- Carries a 1.95 kg battery pack that hangs through a drone's deck, and comes out with it. 40 a year.
- Datum: hub centre on the deck's upper face; x to the right as seen from the front, y aft.
- Pack: 67 x 146 mm, centred at x = -84, y = 0, its top level with the deck. M3 threads, 5 deep, at 10.5 mm either side of its centre line and y = ±45.
- Deck opening: 69.4 x 148.4 mm round the pack, with a 37 mm wide extension aft to y = 94.
- M3 nuts in the deck at (-69, -91) and (-58, 83), for thumb screws.
- The pack's plug sets its position, so the lid must give way sideways.
- A parachute canister, 49 mm in radius, stands at the hub's centre.
- A 20 mm webbing strap, 1.5 thick, lifts lid and pack together at y = -12. Under the lid it lies in a channel across the pack's top, 20.1 wide and 1.5 deep.

In flight the pack's weight presses this lid on the deck, so the thumb screws only keep it from lifting. A flat plate does the job, cut by laser from 7075 sheet.

Thickness follows from the screw heads. The pack's four M3 screws are countersunk to leave the top flush, and their cones are 1.7 mm deep. A 2.5 mm sheet keeps 0.8 mm of straight hole beneath them. These holes are finished in a jig.

The two thumb-screw holes are 4.5 mm wide, which gives 0.75 mm of play all round, and the plug can find its socket. The strap runs through two slots of 9 x 24 mm and under the 27 mm bridge between them, so it lifts on the metal. A vent, 2 x 54 mm, cuts through the middle of that bridge. At 60 mm, its forward end would run 0.4 mm into the countersink of the pack screw at (-94.5, -45). At 54 mm about the same centre, 2.6 mm of metal stays between them.

The inner edge stays at x = -50.5, 1.5 mm clear of the canister. The outer edge steps out over the deck.

CAD program (CadQuery, mm):

```python
"""Left battery lid."""

import cadquery as cq

QUARTERS = [(1, 1), (-1, 1), (-1, -1), (1, -1)]
CLEAR = {2: 2.4, 3: 3.4, 4: 4.5, 5: 5.5}
SINK = {3: 6.8}  # for ISO 10642 heads

PACK_X = 84
PACK_SCREWS = [(10.5 * u, 45 * v) for u, v in QUARTERS]
LID_T = 2.5
LID_PLAN = [(50.5, -98, 4), (97, -98, 6), (133, -62, 6), (133, -32, 4), (144, -26, 3), (144, 2, 3), (133, 8, 4), (133, 56, 4),
            (120, 72, 3), (112, 96, 6), (50.5, 96, 6)]
LID_SCREWS = [(69, -91), (58, 83)]
LID_SLOT_XS, LID_SLOT, LID_VENT = (76, 112), (9, 24), (2, 54)  # for the strap; the vent lies between them, and ends short of a pack screw's countersink
STRAP_Y = -12


def outline(corners, thickness):
    """A plate through corners (x, y, radius)."""
    plate = cq.Workplane("XY").polyline([c[:2] for c in corners]).close().extrude(thickness)
    for x, y, radius in corners:
        plate = plate.edges(cq.selectors.NearestToPointSelector((x, y, thickness / 2))).fillet(radius)
    return plate


def make_right_lid():
    strap_slot = cq.Sketch().rect(*LID_SLOT).vertices().fillet(2)
    return (
        outline(LID_PLAN, LID_T)
        .faces(">Z").workplane(origin=(0, 0, 0))
        .pushPoints(LID_SCREWS).hole(CLEAR[4])  # wide, so that the socket places the pack
        .pushPoints([(x, STRAP_Y) for x in LID_SLOT_XS]).placeSketch(strap_slot).cutThruAll()
        .pushPoints([(sum(LID_SLOT_XS) / 2, STRAP_Y)]).slot2D(LID_VENT[1], LID_VENT[0], 90).cutThruAll()
        .pushPoints([(PACK_X + x, y) for x, y in PACK_SCREWS]).cskHole(CLEAR[3], SINK[3], 90)
    )


result = make_right_lid().mirror("YZ")
```
